- Seals a removable hatch cover to a polyethylene hull that is thrown into salt water. IP67, so 1 m of water.
- Datum: centre of the hatch opening, which is 222 x 92 mm with 20 mm corners.
- A box flange takes up the first 3 mm outside the opening.
- The flat seat reaches 27 mm outside the opening. It is stiffest near its outer edge, where the recess wall rises, and it isn't perfectly flat.
- The cover, 280 x 150 mm, stands on six round stops 14 mm across, at (±65, ±65) and (±130, 0), each with a screw through it.
- With the stops seated, the gap is 5 mm.
- The cover comes off for service, and the seal should stay with it.
- 1,000 a year.

A 5 mm gap over a slightly uneven plastic seat wants something thick and soft. I take closed-cell sponge 8 mm thick, squeezed by 3 mm. It presses with about 35 kPa at a quarter's squeeze and more here, against the 10 kPa of 1 m of water. A solid rubber ring would push hard enough to bow the cover between its screws.

The strip is 8 mm wide and runs 17 to 25 mm outside the opening, on the stiff part of the seat. At each screw it swings inward and passes 0.5 mm clear of the stop. The screw holes thus stay on the wet side and need no seals of their own. At its innermost it still clears the box flange by 0.5 mm.

Die-cutting gives the whole loop in one piece without a joint, and an adhesive back keeps it on the cover.

The model, in FreeCAD:

```python
"""Hatch gasket. It runs along the seat's root, where the wall of the recess keeps the polyethylene stiff, and passes inside each screw."""

import math
import FreeCAD as App
import Part
from FreeCAD import Vector

SIDES = (-1, 1)
OPENING_L, OPENING_W, OPENING_R = 222, 92, 20
HATCH_SPONGE = 8
HATCH_GASKET_W = 8
HATCH_GASKET_SHY, HATCH_GASKET_CLEAR, HATCH_GASKET_BEND = 17, 0.5, 4  # from the opening; from a stop; the inner radius where it swings in
HATCH_SCREW_X, HATCH_SCREW_OUT = 65, 19  # along the long sides, and outside the opening
STOP_D = 14


def round_opening(more):
    """Length, width and corner radius of an outline so far outside the hatch opening."""
    return OPENING_L + 2 * more, OPENING_W + 2 * more, OPENING_R + more


def round_screws(more, clear, bend):
    """Corners (x, y, radius) of an outline so far outside the hatch opening, which swings in at 45 degrees to pass each screw at the distance clear."""
    length, width, radius = round_opening(more)
    deep = more - HATCH_SCREW_OUT + clear * math.sqrt(2)
    swing = [(-deep, 0, bend), (0, deep, clear), (deep, 0, bend)]
    half = [(-length / 2, -width / 2, radius), *[(side * HATCH_SCREW_X + along, inward - width / 2, r) for side in SIDES for along, inward, r in swing],
            (length / 2, -width / 2, radius), *[(length / 2 - inward, along, r) for along, inward, r in swing]]
    return half + [(-x, -y, r) for x, y, r in half]


def rounded_polygon(corners):
    points = [Vector(x, y, 0) for x, y, radius in corners]
    arcs = []
    for i, (x, y, radius) in enumerate(corners):
        corner = points[i]
        back = (points[i - 1] - corner).normalize()
        ahead = (points[(i + 1) % len(points)] - corner).normalize()
        half_angle = back.getAngle(ahead) / 2
        reach = radius / math.tan(half_angle)
        middle = (back + ahead).normalize() * (radius / math.sin(half_angle) - radius)
        arcs.append((corner + back * reach, corner + middle, corner + ahead * reach))
    edges = []
    for i, (start, middle, end) in enumerate(arcs):
        edges.append(Part.Arc(start, middle, end).toShape())
        edges.append(Part.LineSegment(end, arcs[(i + 1) % len(arcs)][0]).toShape())
    return Part.Face(Part.Wire(edges))


HATCH_GASKET_OUTSIDE = round_screws(HATCH_GASKET_SHY + HATCH_GASKET_W, STOP_D / 2 + HATCH_GASKET_CLEAR, HATCH_GASKET_BEND + HATCH_GASKET_W)
HATCH_GASKET_INSIDE = round_screws(HATCH_GASKET_SHY, STOP_D / 2 + HATCH_GASKET_CLEAR + HATCH_GASKET_W, HATCH_GASKET_BEND)

outside, inside = rounded_polygon(HATCH_GASKET_OUTSIDE), rounded_polygon(HATCH_GASKET_INSIDE)
height = Vector(0, 0, HATCH_SPONGE)
gasket = outside.extrude(height).cut(inside.extrude(height))

result = gasket
Part.show(result)
```
